- A track wheel must go into its fork as one unit, and only then receive its axle. This piece fills the space between a bearing and the fork, once on each side.
- Datum: the bearing's outer face.
- Inward: bearing bore 25 mm, width 12 mm, then a loose spacer tube of 26 mm bore and 14 mm length, shared with the opposite side.
- Outward: the fork's flat face at 15.25 mm with the wheel centred.
- Axle: 19.9 mm in diameter, pushed through afterwards.
- The wheel's hub turns, and ends up to 6 mm outside the bearing's face.
- Load: 1.2 kN radial, and 12.5 kN of clamp along the axle.
- The axle may run slack for a time, and the wheel must then stay square.
- Mud and water. 7,200 a year.

Three jobs decide the shape: stay in the bearing, pass the clamp force, and hold the wheel square. All are round about one axis, so it is turned from C45 bar, with spigot, shoulder and 20 mm bore cut in one chucking to run true.

The spigot is 25.01 mm in diameter, a light press in the inner ring, so the sleeve cannot drop out during fitting. It is 16 mm long: 12 mm fills the bearing and the last 4 mm centres the loose spacer.

The 30 mm body pushes on the inner ring with its shoulder. The ring's 0.6 mm corner takes no load, so contact runs from 26.2 to 30 mm in diameter. That is 168 mm², which the clamp presses at 12,500 / 168 = 74 MPa, far below the yield of C45.

The length outside the bearing is 15 mm, which leaves 0.25 mm a side in the fork. There a 45 mm flange, 4 mm thick, gives a wide foot against tilting. It starts 11 mm out, clear of the turning hub. A 1.5 mm chamfer guides it into the fork.

The model, in CadQuery:

```python
"""Axle sleeve. Pressed into a bearing, so that the wheel goes into its fork as one piece; z = 0 is the bearing's face. The flange keeps a slack axle square"""

import cadquery as cq

LEAD_IN = 0.5
BEARING_ID = 25
BEARING_W = 12
SLEEVE_L, SLEEVE_D, SLEEVE_FLANGE_D, SLEEVE_FLANGE_T, SLEEVE_LEAD_IN = 15, 30, 45, 4, 1.5
SPIGOT_D, SPIGOT_L = BEARING_ID + 0.01, BEARING_W + 4  # k5; its tip centres the spacer
SLEEVE_BORE = 20


b, spigot, r, flange, back = SLEEVE_BORE / 2, SPIGOT_D / 2, SLEEVE_D / 2, SLEEVE_FLANGE_D / 2, SLEEVE_L - SLEEVE_FLANGE_T

# Half of the section, as (radius, z)
result = (
    cq.Workplane("XZ")
    .polyline([
        (b + LEAD_IN, -SPIGOT_L),
        (spigot - 2 * LEAD_IN, -SPIGOT_L),
        (spigot, 2 * LEAD_IN - SPIGOT_L),
        (spigot, 0),
        (r, 0),
        (r, back),
        (flange, back),
        (flange, SLEEVE_L - SLEEVE_LEAD_IN),
        (flange - SLEEVE_LEAD_IN, SLEEVE_L),
        (b + 2 * LEAD_IN, SLEEVE_L),
        (b, SLEEVE_L - 2 * LEAD_IN),
        (b, LEAD_IN - SPIGOT_L),
    ])
    .close()
    .revolve(360, (0, 0, 0), (0, 1, 0))
)
```
